A waterjet's 8 mm shaft turns at 6,000 rpm and pushes forward with up to 145 N. This part holds its bearings and keeps water away from them. We build 200 a year, for fresh water.

Measure from the pump casting's nose face, z positive aft. The casting offers a bore of 26 mm, 18.5 mm deep, and behind it a wet passage. The shaft lies level, and a drain slot opens low into that bore from z = 0 to 2. Ahead of the nose sits the motor mount: its bore is 44 mm for the first 4 mm, then 38.5 mm. The coupling's hub, 25 mm across, starts at z = −22.

It takes two 608 bearings (8 × 22 × 7), two lip seals (8 × 16 × 7) and a 22 × 2 O-ring. Whatever gets past the seals must drain out before it reaches a bearing. The shaft must come out forward, with its bearings, for service.

Everything here is round and must share one axis, so I turn it in 6061-T6 from both ends and anodise it.

A 25.95 mm spigot centres it in the casting. A 43.95 × 4 mm flange fills the mount's counterbore, so the mount shuts the housing in and it needs no screws. The forward body is 30 mm across and ends at z = −20, 2 mm short of the coupling.

The bearings sit in a 22 mm bore against a shoulder at z = −2. A circlip groove ahead of them takes the 145 N, and behind it the wall is still 3.5 mm. With that circlip out, shaft and bearings draw forward.

The seals lie aft, from z = 4 to 18, with the O-ring groove round them at z = 9. Between seals and bearings, four 2.5 mm holes lead to an outer groove at z = 2.5, which overlaps the casting's drain slot. The 17 mm room beside the aft bearing runs on aft to z = 3, so that the holes open into its floor, and 1 mm of shoulder still stops the seals. If the room ended at z = 1, the holes would sit in the 13 mm bore, 2 mm higher; with them at 45° to the vertical as well, about 3 mm of water would gather against the bearing before any ran out. So the housing is fitted with one hole straight down. The casting hides the holes, so a paint dot on the front rim marks one of them, and the fitter turns the dot to the bottom. An error of 8° either way still leaves the lowest line of the floor inside the hole.

CAD program (FreeCAD, mm):

```python
"""Bearing housing. Two 608 bearings ahead, two lip seals aft, with grease between the two seals only; z = 0 lies on the casting's nose face, z points aft and y up."""

import math
import FreeCAD as App
import Part
from FreeCAD import Vector

BEARING, SEAL = (8, 22, 7), (8, 16, 7)  # 608; bore, outside, width
HOUSING_SPIGOT, HOUSING_FLANGE, HOUSING_BODY, BEARING_Z = (26, 18), (44, 4), (30, 20), -2  # diameter, length; z from the casting's nose face
SEAL_SHOULDER = 13
CLIP_ROOM = (17, 5)  # clears the shaft's circlip, and runs on aft so that the weep holes open into its floor
BORE_CLIP = (23, 1, 1.1)
ORING_GROOVE = (22.8, 2.65)
ORING_Z = 9
WEEP_Z = 2.5
WEEP_D = 2.5


def round_about(radius, count, start=45):
    return [(radius * math.cos(a), radius * math.sin(a)) for a in (math.radians(start + 360 * k / count) for k in range(count))]


def drills(places, d, depth):
    """Holes that start 1 above each place and go depth below it."""
    return [Part.makeCylinder(d / 2, depth + 1, at - way * depth, way) for at, way in places]


CLIP_Z = (BEARING_Z, BEARING_Z - 2 * BEARING[2])  # the two faces of the bearing pair


def turned(*points):
    """A solid turned about z from (diameter, z) points."""
    profile = [Vector(d / 2, 0, z) for d, z in points]
    face = Part.Face(Part.makePolygon(profile + profile[:1]))
    return face.revolve(Vector(0, 0, 0), Vector(0, 0, 1), 360)


def rod(d, z0, z1):
    return Part.makeCylinder(d / 2, z1 - z0, Vector(0, 0, z0))


WEEP_HOLES = [(Vector(x, y, WEEP_Z), Vector(x, y, 0).normalize()) for x, y in round_about(HOUSING_SPIGOT[0] / 2, 4, 0)]  # one looks straight down; a paint dot on the front rim marks it


def ring(bore, outside, z0, z1):
    return turned((bore, z0), (outside, z0), (outside, z1), (bore, z1))


(spigot, tip), (flange, flange_t), (body, body_l) = HOUSING_SPIGOT, HOUSING_FLANGE, HOUSING_BODY
spigot, flange, seat, room = spigot - 0.05, flange - 0.05, tip - 2 * SEAL[2], BEARING_Z + CLIP_ROOM[1]
housing = turned((spigot - 2, tip), (spigot, tip - 1), (spigot, 0), (flange, 0), (flange, 0.5 - flange_t), (flange - 1, -flange_t), (body, -flange_t), (body, -body_l), (BEARING[1] + 1, -body_l), (BEARING[1], 0.5 - body_l),
                 (BEARING[1], BEARING_Z), (CLIP_ROOM[0], BEARING_Z), (CLIP_ROOM[0], room), (SEAL_SHOULDER, room), (SEAL_SHOULDER, seat), (SEAL[1], seat), (SEAL[1], tip - 1), (SEAL[1] + 0.7, tip))
housing = housing.cut(rod(BORE_CLIP[0], CLIP_Z[1] - BORE_CLIP[2], CLIP_Z[1]))
housing = housing.cut([ring(ORING_GROOVE[0], flange, z - ORING_GROOVE[1] / 2, z + ORING_GROOVE[1] / 2) for z in (ORING_Z, WEEP_Z)])  # for the O-ring, and for what weeps
housing = housing.cut(drills(WEEP_HOLES, WEEP_D, (spigot - CLIP_ROOM[0]) / 2 + 1))

result = housing.removeSplitter()
Part.show(result)
```
